Needed: a mount that holds an upright 33 kg servo motor over the gear room of a robot's swivel, 400 a year. The motor's pinion hangs through it into the grease below.

Heights are from the machined seat on the iron head; everything is centred on the motor's axis.
- Head: seat 168 mm across, rough casting beyond 172; bore of 100 mm; four M10 threads, 18 deep, on a 144 mm circle at 0°, 90°, 180° and 270°.
- Motor face at 52: flange 180 mm square, pilot 114.3 mm across and 4 high, four screws M12 × 35 through a 20 mm flange, on a 200 mm circle at 45°.
- Pinion: nowhere over 60 mm across. Its ground seal track runs from −6 to 47, for a lip seal 60 × 80 × 8.
- Tooth force 2.7 kN, at −46.
- The recess for the motor's pilot must be within a 0.06 mm position zone of the block's own spigot for the head's bore, to save the gears' backlash. The play of the two fits comes on top, and the backlash allows for it.

The pinion's centre distance depends on this part, so both pilots and the seal's seat are cut from solid 6061-T6 plate in two set-ups. The second is clocked on the way for the pinion. Aluminium mills quickly, and the load is small: 2.7 kN at 46 mm below the seat is only 124 N m.

From below, the block has a 99.95 mm spigot, 8 long, for the head's bore, then a round foot 168 across and 8 high. The foot matches the machined seat and lifts the square body's corners over the rough casting. The body is 180 mm square, like the motor's flange.

From above come the 114.3 mm pilot recess, 5 deep, the 80 mm seal seat, and a 64 mm way that clears the pinion by 2 mm all round. The four M10 screws sink 12 mm deep, under the motor's flange, so the block is fixed before the motor goes on. The motor's M12 screws reach 15 mm into threads 20 deep.

The model, in CadQuery:

```python
"""Motor block. Carries the swivel motor over its gear room"""

import math
import cadquery as cq

LEAD_IN = 1  # chamfer at the mouth of a seat
PLAY = 0.05  # clearance of a spigot, off the shaft
PITCH = {12: 1.75}
TAP_DRILL = {12: 10.2}
CLEAR = {10: 11}

# the swivel's motor
FRAME = 180  # side of the square flange
PILOT = 114.3
CIRCLE = 200  # of the four screws
SCREW = 12

S_SEAT_Z = 358
S_MOTOR_Z = 410
S_PINION_SEAL = (60, 80, 8)
S_BLOCK_SPIGOT, S_BLOCK_FOOT = 100, 170

BLOCK_TOP, BLOCK_FOOT_HIGH, BLOCK_SPIGOT_HIGH = S_MOTOR_Z - S_SEAT_Z, 8, 8

block = (
    cq.Workplane("XY", origin=(0, 0, BLOCK_FOOT_HIGH))
    .rect(FRAME, FRAME)
    .extrude(BLOCK_TOP - BLOCK_FOOT_HIGH)
    .edges("|Z")
    .fillet(14)
)
foot = (
    cq.Workplane("XY")
    .circle((S_BLOCK_FOOT - 2) / 2)
    .extrude(BLOCK_FOOT_HIGH)
    .faces("<Z")
    .chamfer(LEAD_IN)
)
spigot = (
    cq.Workplane("XY")
    .circle((S_BLOCK_SPIGOT - PLAY) / 2)
    .extrude(-BLOCK_SPIGOT_HIGH)
    .faces("<Z")
    .chamfer(LEAD_IN)
)

# pilot of the motor, seat of the seal, way for the pinion
pilot_r, seal_r, way_r = PILOT / 2, S_PINION_SEAL[1] / 2, 64 / 2
bore = (
    cq.Workplane("XZ")
    .polyline([
        (0, BLOCK_TOP),
        (pilot_r + LEAD_IN, BLOCK_TOP),
        (pilot_r, BLOCK_TOP - LEAD_IN),
        (pilot_r, BLOCK_TOP - 5),
        (seal_r + LEAD_IN, BLOCK_TOP - 5),
        (seal_r, BLOCK_TOP - 5 - LEAD_IN),
        (seal_r, BLOCK_TOP - 14),
        (way_r, BLOCK_TOP - 14),
        (way_r, -BLOCK_SPIGOT_HIGH),
        (0, -BLOCK_SPIGOT_HIGH),
    ])
    .close()
    .revolve(360, (0, 0), (0, 1))
)

# a tapped hole with its drill's point
drill_r = TAP_DRILL[SCREW] / 2
drilled = 20 + 3 * PITCH[SCREW]
tapped = (
    cq.Workplane("XZ")
    .polyline([
        (0, 0),
        (SCREW / 2, 0),
        (SCREW / 2, -20),
        (drill_r, -20),
        (drill_r, -drilled),
        (0, -drilled - drill_r / math.tan(math.radians(140 / 2))),
    ])
    .close()
    .revolve(360, (0, 0), (0, 1))
    .val()
)

top = cq.Workplane("XY", origin=(0, 0, BLOCK_TOP))

result = (
    block.union(foot)
    .union(spigot)
    .cut(bore)
    # motor screws
    .copyWorkplane(top)
    .polarArray(CIRCLE / 2, 45, 360, 4)
    .cutEach(lambda loc: tapped.moved(loc), True)
    # screw holes
    .copyWorkplane(top)
    .polarArray(72, 0, 360, 4)
    .cboreHole(CLEAR[10], 18, 12, depth=BLOCK_TOP)
)
```
